A live conductor runs along the middle of an earthed steel tube, with compressed air round it. This part insulates the tube's bore. Datum: the tube's rear end, where an insulating block closes it.

- Tube bore: 18 mm. Conductor: 6 mm, at up to 15 kV peak.
- The block's nose, 11 mm in diameter, reaches 53 mm in.
- Air enters through a 5 mm hole in the tube's wall, 8 mm from the datum. It must reach the conductor's surroundings; the narrowest place further on has 2 mm².
- A ceramic sleeve begins at 121 mm. Its bore is 15 mm up to 157 mm, then 12 mm.
- A spring, 15 to 17.8 mm in diameter, lies between 109 and 121 mm. It pushes this part to the rear with 20 N.
- The surface path from conductor to tube must be at least 30 mm at the sleeve.
- Warming by up to 100 K.

500 a year.

PTFE insulates well, stands ozone and warmth, and air leaves nothing on it. Its weakness is growth: 155 mm gains about 1.9 mm over 100 K. So one end is held and the other left free.

The liner is 17.7 mm outside up to a shoulder at 109 mm, where the spring holds it against the block. From there it is 14.6 mm and runs 34 mm into the ceramic, ending at 155 mm, 2 mm short of the step. That overlap is the surface path.

The bore is 12 mm for the first 59 mm, to pass the block's nose with air round it, then 10 mm. Walls are 2.85 and 3.85 mm, and 2.3 mm in the overlap.

The liner grows in thickness too, and that sets its play in the tube. Over 100 K its outside gains about 0.22 mm and the steel bore only 0.03 mm. A liner of 17.9 mm, with 0.1 mm of play, jams with about 0.09 mm too much and is no longer free to slide. At 17.7 mm it has 0.3 mm of play when cold and keeps about 0.1 mm when hot.

At 8 mm a groove, 6 mm wide and 15 mm at its root, leads the air round to a 4 mm cross hole. It gives 18 mm² both ways round, nine times the narrowest place. The thin wall there is backed by the block's nose.

It is turned from tube, half by half on a centre because PTFE bends away from the tool.

The model, in FreeCAD:

```python
"""Liner. Laps far into the ceramic, where it is free to grow. The air comes in by a groove and two holes."""

import math
import FreeCAD as App
import Part
from FreeCAD import Vector

EDGE = 0.4
LINER_PLAY = 0.3  # over 100 K PTFE gains 0.2 on the steel bore
S_TUBE = 31
TUBE_BORE = 18
S_AIR_GROOVE, AIR_GROOVE, AIR_CROSS_HOLE = 39, (15, 6), 4
AIR_BORE = 12
LINER_BORE = 10
LINER_LAP = 14.6
S_LINER_STEP = 90
S_SPRING = 140
S_LINER_END = 186
X = Vector(1, 0, 0)
DRILL_POINT = math.tan(math.radians(31)) / 2  # of 118 degrees: its length for each mm across


def turned(*points):
    """Revolves a section, given as diameter and z."""
    corners = [Vector(d / 2, 0, z) for d, z in points]
    section = Part.Face(Part.makePolygon(corners + corners[:1]))
    return section.revolve(Vector(0, 0, 0), Vector(0, 0, 1), 360)


(root, width), (port, step, shoulder, end) = AIR_GROOVE, (s - S_TUBE for s in (S_AIR_GROOVE, S_LINER_STEP, S_SPRING, S_LINER_END))
outside = TUBE_BORE - LINER_PLAY

# Its square outside corners are broken.
liner = turned(
    (AIR_BORE + 2 * EDGE, 0), (outside - 2 * EDGE, 0), (outside, EDGE),
    (outside, shoulder - EDGE), (outside - 2 * EDGE, shoulder), (LINER_LAP, shoulder),
    (LINER_LAP, end - EDGE), (LINER_LAP - 2 * EDGE, end),
    (LINER_BORE + 2 * EDGE, end), (LINER_BORE, end - EDGE),
    (LINER_BORE, step + (AIR_BORE - LINER_BORE) * DRILL_POINT), (AIR_BORE, step), (AIR_BORE, EDGE),
)

start = port - width / 2
groove = turned((root, start), (TUBE_BORE, start), (TUBE_BORE, start + width), (root, start + width))
liner = liner.cut(groove)

cross_hole = Part.makeCylinder(AIR_CROSS_HOLE / 2, TUBE_BORE, Vector(-TUBE_BORE / 2, 0, port), X)
liner = liner.cut(cross_hole)

result = liner
Part.show(result)
```
